This end plate carries a servo motor on its machine and holds the front bearing. Stations run from the mounting face, angles from one flat's normal, counter-clockwise as seen from the machine.

- Machine: 130 mm square face, 110 h7 pilot 6 high, four M8 socket screws from behind on a 145 circle, on the diagonals.
- Oil seal 42 x 6, front face 6.5 forward.
- Bearing 62 x 16, front face 3.5 back. A shaft circlip reaches it from the front through a 40.5 hole.
- Retaining plate 88 across behind the bearing, three M4 screws on a 72 circle at 60, 180 and 300 degrees.
- Housing from 18 back: 121 H7 bore, with an O-ring seat 126.2 across at its mouth; M6 threads on a 136 circle at 56 degrees and every 90. It earths this plate through the joint face.
- Coils reach forward to 21 back, between radii 39 and 56.

The bearing carries 731 N across the shaft. Coolant spray; 30,000 a year.

Bearing, seal, pilot and housing must share one axis, and at 30,000 a year a casting die pays. So this is an A380 die casting, turned on both sides, with paint kept off the fits and off the joint face, which carries the earth.

The flange is 11.5 mm thick. Behind it the corners are notched, so that the M8 heads can be reached. The M6 heads sink 6.5 mm, which puts them 0.5 below the mounting face.

A 5 mm spigot, 121 across, enters the housing. It is hollow to 117.5, so it passes outside the coils. The wall round the bearing's hub is 4 mm thick, and six ribs tie the hub to the rim against the 731 N. Pockets core the thick corners from behind.

The hub ends 0.15 mm short of the bearing's rear face, so the retaining plate clamps the ring and not the hub. The wall between bearing and seal is bored to 40.5 for the circlip.

CAD program (CadQuery, mm):

```python
"""Front shield."""

from math import cos, radians, sin, tan
import cadquery as cq

frame = 130
flange_t, flange_corner = 11.5, 15
mount_pcd, mount_hole = 145, 9  # for M8 socket cap screws on DIN 7980 spring washers
pilot_d, pilot_h = 110, 6  # h7
draft, core_draft, pin_draft = 1, 2, 3
stock = 0.5
lead_in, edge_break = 0.5, 0.3
cast_wall, root_r = 4, 0.6
pitch = {2: 0.4, 2.5: 0.45, 3: 0.5, 4: 0.7, 6: 1}  # ISO metric coarse
clearance = {2: 2.4, 2.5: 2.9, 3: 3.4, 4: 4.5, 6: 6.6}
front_len = 18
housing_z = -front_len
notch_tip, notch_root, notch_reach = 43.5, 44.5, 48.5
notch_tip_r, notch_root_r = 3, 2.5
tie_pcd, tie_angle, tie_thread = 136, 56, 6
front_bore = 121
spigot_bore = 117.5
small_pocket, pocket_r = [(62.8, 13), (62.8, 31), (55.5, 31)], 1.2  # cored in the shield's corners
large_pocket = [(62.8, 13), (62.8, 42), (47, 43), (55.5, 31)]
front_face = [(51.5, 6), (50.5, 4.5), (44.5, 4.5), (43.5, 3), (33, 3), (32, 4.5), (27.5, 4.5), (26.5, 6.5)]  # radius, station
seal_z = front_face[-1][1]
pilot_chamfer = 0.8
tie_sink_d, tie_sink = 11.8, 6.5
front_spigot, spigot_gap = 5, 18
ear_core_at, ear_core_d, ear_core_depth = (60.3, 47.3), 4.5, 6  # behind the flange
seal_d = 42
seal_w, seal_stop = 6, 40.5  # the opened circlip passes the stop
front_bearing = (30, 62, 16)  # 6206
front_bearing_z = -3.5
bearing_stop = 55
hub_d, rib_t, rib_z = 70, 3, -14
mouth_pcd, retainer_angle, retainer_mouth = 76, 60, 4.6  # the holes in the recess core the retainer's bosses
retainer_pcd, retainer_thread = 72, 4  # the screws' heads stand inside the end turns, with the spacing of UL 1004-1
retainer_lead, retainer_tapped = 6, 9.5
retainer_d = 88
retainer_nip = 0.15
retainer_z = front_bearing_z - front_bearing[2]


def polar(r, angle):
    return r * cos(radians(angle)), r * sin(radians(angle))


def circle_of(pcd, count, first=0):
    return [polar(pcd / 2, first + k * 360 / count) for k in range(count)]


def grid_of(x, y):
    return [(x, y), (-x, y), (-x, -y), (x, -y)]


def lean(height, angle=draft):
    return height * tan(radians(angle))


def closed(points):
    return cq.Wire.makePolygon([cq.Vector(x, y, 0) for x, y in points], close=True)


def at_any(points):
    return lambda v: any(abs(v.X - x) + abs(v.Y - y) < 1e-6 for x, y in points)


def ring(points, rounded=(), radius=1):
    """A section (radius, height) revolved about Z, with the listed corners rounded."""
    section = cq.Sketch().face(closed(points))
    if rounded:
        section.vertices().filter(at_any(rounded)).fillet(radius).reset()
    return cq.Workplane("XZ").placeSketch(section).revolve(360, (0, 0, 0), (0, 1, 0), combine=False)


def outline_corners():
    """The body's section, corner by corner with its radius: a square with four notches for the mounting bolts."""
    half = frame / 2
    quarter = [(half, notch_tip, notch_tip_r), (notch_reach, notch_root, notch_root_r), (notch_root, notch_reach, notch_root_r), (notch_tip, half, notch_tip_r)]
    return [(x * c - y * s, x * s + y * c, r) for c, s in ((1, 0), (0, 1), (-1, 0), (0, -1)) for x, y, r in quarter]


def body_outline():
    corners = outline_corners()
    outline = cq.Sketch().face(closed([(x, y) for x, y, _ in corners]))
    for radius in (notch_tip_r, notch_root_r):
        outline.vertices().filter(at_any([(x, y) for x, y, r in corners if r == radius])).fillet(radius).reset()
    return outline


def corner_pockets(beside_screws, between_screws):
    """Eight pockets that core a shield's corners from the joint face, outside the O-ring."""
    return (
        cq.Sketch()
        .parray(0, 0, 360, 4)
        .face(closed(between_screws))
        .face(closed([(x, -y) for x, y in beside_screws[::-1]]))
        .reset()
        .vertices()
        .fillet(pocket_r)
        .reset()
    )


def drill_point(d):
    return d / 2 / tan(radians(70))


def tapped_hole(d, depth):
    """From z = 0 up: d across to depth, the drilled core to floor, then the drill's point."""
    core, floor = d - pitch[d], depth + 3 * pitch[d]
    return ring([(0, 0), (d / 2, 0), (d / 2, depth), (core / 2, depth), (core / 2, floor), (0, floor + drill_point(core))])


def place(tool, points, z):
    """Copies of a tool at the points, at that height."""
    return cq.Workplane(origin=(0, 0, z)).pushPoints(points).eachpoint(lambda loc: tool.moved(loc), True)


def cone_pins(points, z, d, depth, angle=pin_draft, up=False):
    """Core pins, d across at z, that taper downward, or upward."""
    pin = cq.Solid.makeCone(d / 2, d / 2 - lean(depth, angle), depth, cq.Vector(0, 0, 0), cq.Vector(0, 0, 1 if up else -1))
    return place(pin, points, z)


def join(body, added, radius):
    """Fuse bosses or ribs to the body and round the edges where they meet it."""
    own_edges = cq.Compound.makeCompound(body.edges().vals() + added.edges().vals())

    def is_new(edge):
        return own_edges.distance(cq.Vertex.makeVertex(*edge.positionAt(0.5).toTuple())) > 1e-3

    return body.union(added).edges().filter(is_new).fillet(radius)


def level_face(part, z):
    """The largest flat face at that height."""
    return max(part.faces("|Z").filter(lambda f: abs(f.Center().z - z) < 0.01).vals(), key=lambda f: f.Area())


mount_holes = circle_of(mount_pcd, 4, 45)
tie_holes = circle_of(tie_pcd, 4, tie_angle)
retainer_holes, retainer_mouths = circle_of(retainer_pcd, 3, retainer_angle), circle_of(mouth_pcd, 3, retainer_angle)


def front_shield_casting():
    """A380 die casting, parted at the mounting face, with stock on the faces that are turned."""
    hub_end, spigot_end = retainer_z - stock, housing_z - front_spigot - stock
    web, floor = front_face[3][1] - cast_wall, 1 - cast_wall
    hub_root, room_root = hub_d / 2 + lean(web - hub_end, core_draft), spigot_bore / 2 - lean(floor - spigot_end, 1.5)
    seat_r, seal_r, stop_r = front_bearing[1] / 2 - stock, seal_d / 2 - stock, seal_stop / 2 - stock

    flange = cq.Sketch().rect(frame, frame).vertices().fillet(flange_corner).reset()
    casting = cq.Workplane(origin=(0, 0, stock)).placeSketch(flange).extrude(-flange_t - stock, taper=draft, combine=False)
    casting = casting.union(cq.Workplane(origin=(0, 0, stock)).placeSketch(body_outline()).extrude(housing_z - 2 * stock, taper=draft, combine=False))
    spigot_r = front_bore / 2 + stock
    casting = casting.union(cq.Workplane(obj=cq.Solid.makeCone(spigot_r, spigot_r + lean(front_spigot, core_draft), front_spigot, cq.Vector(0, 0, spigot_end))))
    pilot_r = pilot_d / 2 + stock
    casting = casting.union(ring([(0, stock), (pilot_r + lean(pilot_h, core_draft), stock), (pilot_r, pilot_h), *front_face, (0, seal_z)], front_face, 0.6))

    # Room behind the flange, and the cored seats of seal and bearing
    roots = [(hub_root, web), (pilot_d / 2 - 9, web), (pilot_d / 2 - cast_wall, floor), (room_root, floor)]
    casting = casting.cut(ring([(hub_d / 2, hub_end), *roots, (spigot_bore / 2, spigot_end), (hub_d / 2, spigot_end)], roots, 1.5))
    casting = casting.cut(ring([(0, seal_z), (seal_r, seal_z), (seal_r - 0.4, seal_z - seal_w + stock), (stop_r, seal_z - seal_w + stock), (stop_r - 0.1, front_bearing_z + 2), (bearing_stop / 2 - 0.2, front_bearing_z + 2),
                                (bearing_stop / 2, front_bearing_z - stock), (seat_r - 0.4, front_bearing_z - stock), (seat_r + 0.1, hub_end), (hub_d / 2, hub_end), (hub_d / 2, spigot_end), (0, spigot_end)]))

    # Retainer bosses and ribs
    bosses = (
        cq.Workplane(origin=(0, 0, hub_end))
        .polarArray((retainer_pcd + mouth_pcd) / 4, retainer_angle, 360, 3)
        .slot2D((mouth_pcd - retainer_pcd) / 2 + 2 * retainer_thread, 2 * retainer_thread)
        .extrude(web - hub_end + 0.5, taper=-core_draft, combine=False)
    )
    casting = join(casting, bosses, root_r)
    rib_l, rib_w, rib_h = (spigot_bore - hub_d) / 2 + 2, rib_t - 0.6, web - rib_z + 0.3
    spread = 2 * lean(rib_h, core_draft)
    rib = cq.Workplane().rect(rib_l, rib_w).workplane(offset=rib_h).rect(rib_l + spread, rib_w + spread).loft(ruled=True, combine=False).val()
    ribs = (
        cq.Workplane(origin=(0, 0, rib_z))
        .polarArray((hub_d + spigot_bore) / 4, 30, 360, 6)
        .eachpoint(lambda loc: rib.moved(loc), True)
    )
    casting = join(casting, ribs, root_r)

    # The room reaches into the four corners, through gaps in the spigot
    for reach, width, height in ((front_bore / 2 + 3, spigot_gap + 2, front_spigot), (front_bore / 2, spigot_gap, floor - spigot_end - 1.5)):
        gaps = cq.Sketch().parray(reach - 5, 45, 360, 4).rect(10, width).reset().vertices().fillet(3).reset()
        casting = casting.cut(cq.Workplane(origin=(0, 0, spigot_end)).placeSketch(gaps).extrude(height, taper=core_draft, combine=False))

    # Cored holes and pockets
    casting = casting.cut(cone_pins(grid_of(*ear_core_at) + grid_of(*ear_core_at[::-1]), -flange_t, ear_core_d, ear_core_depth, up=True))
    pockets = corner_pockets(small_pocket, large_pocket)
    casting = casting.cut(cq.Workplane(origin=(0, 0, housing_z - stock)).placeSketch(pockets).extrude(front_len - cast_wall + 1, taper=core_draft, combine=False))
    return (
        casting
        .cut(cone_pins(mount_holes, -flange_t, mount_hole - 0.4, flange_t + stock, core_draft, up=True))
        .cut(cone_pins(tie_holes, stock, tie_sink_d, tie_sink + stock))
        .cut(cone_pins(retainer_mouths, web + cast_wall, retainer_mouth, retainer_lead, core_draft))
        .cut(cone_pins(tie_holes, housing_z - stock, clearance[tie_thread] - 0.6, front_len - tie_sink + stock, core_draft, up=True))
    )


spigot_r, spigot_end, seat_r, far = front_bore / 2, housing_z - front_spigot, front_bearing[1] / 2, frame
hub_end = retainer_z + retainer_nip
shield = front_shield_casting()

# Mounting face and pilot
shield = shield.cut(ring([(pilot_d / 2, 0), (far, 0), (far, pilot_h), (pilot_d / 2 - pilot_chamfer, pilot_h), (pilot_d / 2, pilot_h - pilot_chamfer)]))

# Spigot, hub face, bearing seat and seal seat
shield = shield.cut(ring([(far, housing_z), (spigot_r, housing_z), (spigot_r, spigot_end + lead_in), (spigot_r - lead_in, spigot_end), (spigot_bore / 2 - 1, spigot_end),
                          (spigot_bore / 2 - 1, spigot_end - 1), (far, spigot_end - 1)]))
shield = shield.cut(ring([(0, seal_z), (seal_d / 2 + lead_in, seal_z), (seal_d / 2, seal_z - lead_in), (seal_d / 2, seal_z - seal_w), (seal_stop / 2, seal_z - seal_w), (seal_stop / 2, front_bearing_z),
                          (seat_r, front_bearing_z), (seat_r, hub_end + lead_in), (seat_r + lead_in, hub_end), (retainer_d / 2, hub_end), (retainer_d / 2, spigot_end), (0, spigot_end)]))

shield = shield.cut(cq.Workplane().pushPoints(mount_holes).circle(mount_hole / 2).extrude(-front_len, combine=False))
shield = shield.cut(cq.Workplane().pushPoints(tie_holes).circle(clearance[tie_thread] / 2).extrude(-front_len - 1, combine=False))
shield = shield.cut(place(tapped_hole(retainer_thread, retainer_tapped).val(), retainer_holes, hub_end))

# Broken edges: the mounting face with its holes, and the rim of the joint face
mounting_face, joint_face = level_face(shield, 0), level_face(shield, housing_z)
centre = cq.Vertex.makeVertex(0, 0, 0)
rims = [edge for edge in mounting_face.Edges() if edge.distance(centre) > pilot_d / 2 + lead_in] + joint_face.outerWire().Edges()
result = shield.newObject(rims).chamfer(edge_break)
```
